Refrigerant boiling in this part cools the wall of a freeze dryer's stainless pot to -55 °C and takes about 100 W out of it. The pot is 223 mm across with a wall 1.5 mm thick; from its axis and the wall's lower edge, with y to the rear, a feed bush enters from the rear at (-116, 40, 15) and the suction line from the rear at (-40, 153, 130), both 7.94 mm across and 10 mm deep. Pipes leave the wall above 165 mm, foam will enclose everything out to a radius of 161 mm, and the year's need is 300.

Stainless steel conducts poorly, so the cold has to be brought close to every part of the wall. I wind copper tube round the outside, in touch with it, where it can be soldered: 5.75 turns at a pitch of 20 mm. At 100 W over that band the wall midway between two turns is about 3 K warmer than at the tube. Twice the pitch would make that about 11 K.

Tube of 9.52 x 0.75 mm has a bore of 8.02 mm, so bush and suction line slip straight into its ends for brazing, without fittings.

The feed is at the bottom and the outlet at the top, so liquid can't drain to the compressor. The outlet turns rearward on a 25 mm radius, just over 2.5 diameters, which the bender makes without flattening the tube. The whole coil is one length of about 4.3 m, with no joint along the wall.

The part in build123d (millimetres):

```python
"""Evaporator. The pot's axis is x = y = 0, and the lower edge of its wall is at z = 525."""

from build123d import *

POT_R = 110
POT_T = 1.5
COIL = (9.52, 0.75)
COIL_Z = 540
COIL_PITCH = 20
COIL_TURNS = 5.75
TAIL_BEND = 25
TAIL_END_Y = 153
TAIL_LEAD, INLET_LEAD = 15, 40
TAIL_X = -TAIL_LEAD - TAIL_BEND
COIL_R = POT_R + POT_T + COIL[0] / 2
COIL_TOP = COIL_Z + COIL_PITCH * COIL_TURNS
CUT = Mode.SUBTRACT


def tube(path, d, wall=None):
    with BuildPart() as piece:
        with BuildSketch(Plane(path @ 0, z_dir=path % 0)):
            Circle(d / 2)
            if wall:
                Circle(d / 2 - wall, mode=CUT)
        sweep(path=path)
    return piece.part


def run(points, radius):
    with BuildLine() as path:
        FilletPolyline(*points, radius=radius)
    return path.wire()


COIL_IN, COIL_OUT = (-COIL_R, INLET_LEAD, COIL_Z), (TAIL_X, TAIL_END_Y, COIL_TOP)


def windings(size, radius, pitch, turns, place):
    """The quarter turns of a right-hand coil of tube about the z of place, from its x on."""
    with BuildPart() as quarter:
        with BuildLine():
            Helix(pitch, pitch / 4, radius)
        with BuildSketch(Plane.XZ), Locations((radius, 0)):
            Circle(size[0] / 2)
            Circle(size[0] / 2 - size[1], mode=CUT)
        sweep(is_frenet=True)
    return [place * Pos(0, 0, pitch * i / 4) * Rot(0, 0, 90 * i) * quarter.part for i in range(round(4 * turns))]


def coil_tails():
    return [Edge.make_line(COIL_IN, (-COIL_R, 0, COIL_Z)), run([COIL_OUT, (TAIL_X, COIL_R, COIL_TOP), (0, COIL_R, COIL_TOP)], TAIL_BEND)]


inlet, outlet = [tube(tail, *COIL) for tail in coil_tails()]

result = inlet.fuse(outlet, *windings(COIL, COIL_R, COIL_PITCH, COIL_TURNS, Pos(0, 0, COIL_Z) * Rot(0, 0, 180)), glue=True, tol=0.001)
```
